Ten keys and a display on a laboratory shaker's console need one wipeable cover that keeps liquid off the board below. Datum: centre of the display; x to the right, y up the face, in mm.

- It lies in a recess 0.254 deep, bounded by x ±141.5, y 36 and y -74. The lower corners are cut off from (±141.5, -54) to (±72, -74).
- Display film: 214 x 33, flush with the recess floor. Its rim must be sealed, and at least 198 x 21 must stay open to view.
- Keys: at (-120, -11.5), and at (-11, -27.5), (7, -27.5) and (7, -45.5), with these three repeated 64 to the left and right.
- Under each key is a 15 mm hole with a 3.5 mm switch plunger. It ends 0.7 above the recess floor, moves 0.3 and needs 1.6 N.
- Keys must be found by touch and must not rest on the plungers.
- Detergent and 70% ethanol, daily.
- 1,500 a year.

A single sheet without gaps keeps liquid out better than ten separate buttons. Polyester stands ethanol and repeated flexing. The sheet is 0.254 mm thick, the depth of the recess, so it lies flush and a cloth doesn't catch its edge.

The keys are embossed warm over a form, then the outline and window are trimmed. Each key is raised 0.8 mm. Its underside then clears the plunger by 0.1 mm, so no switch is held down, and a finger can feel it. Inside, the key is 15 mm across at its foot, like the hole below, and its side leans in 0.4 mm over the height so that it leaves the form. At 18 mm pitch, 2.5 mm of flat foil remains between neighbouring keys.

The window is 206 x 25 mm. The foil therefore laps the display film by 4 mm all round, and the adhesive there seals its rim. The outline is 0.5 mm smaller than the recess on every side, for placing by hand.

CAD program (build123d, mm):

```python
"""Key foil. The origin lies on the recess floor, 58.5 up the face from the display's centre; z stands out of the face."""

from build123d import *

CUT = Mode.SUBTRACT
FOIL = [(141, -23), (141, -112), (72, -132)]
FOIL_T = 0.254
WINDOW, WINDOW_Y, READOUT_PITCH = (206, 25), -58.5, 64
KEY_D = 15
KEY_H = 0.8
KEYS = [(k * READOUT_PITCH + x, y) for k in (-1, 0, 1) for x, y in ((-11, -86), (7, -86), (7, -104))] + [(-120, -70)]


def both_sides(half):
    return [*half, *((-x, y) for x, y in reversed(half))]


def outline(points, mode=Mode.ADD):
    add(Face(Wire.make_polygon([Vector(p) for p in points])), mode=mode)


def foil_outline(play=0):
    with BuildSketch() as foil:
        outline(both_sides(FOIL))
        fillet(foil.vertices(), 3)
        if play:
            offset(amount=play)
    return foil.sketch


with BuildPart() as foil:
    with BuildSketch():
        add(foil_outline())
        with Locations((0, WINDOW_Y)):
            RectangleRounded(*WINDOW, 2, mode=CUT)
    extrude(amount=FOIL_T)
    for level, mode in ((FOIL_T, Mode.ADD), (0, CUT)):  # embossed keys
        with Locations(*((x, y, level + KEY_H / 2) for x, y in KEYS)):
            Cone(KEY_D / 2 + level, KEY_D / 2 + level - 0.4, KEY_H, mode=mode)

result = foil.part
```
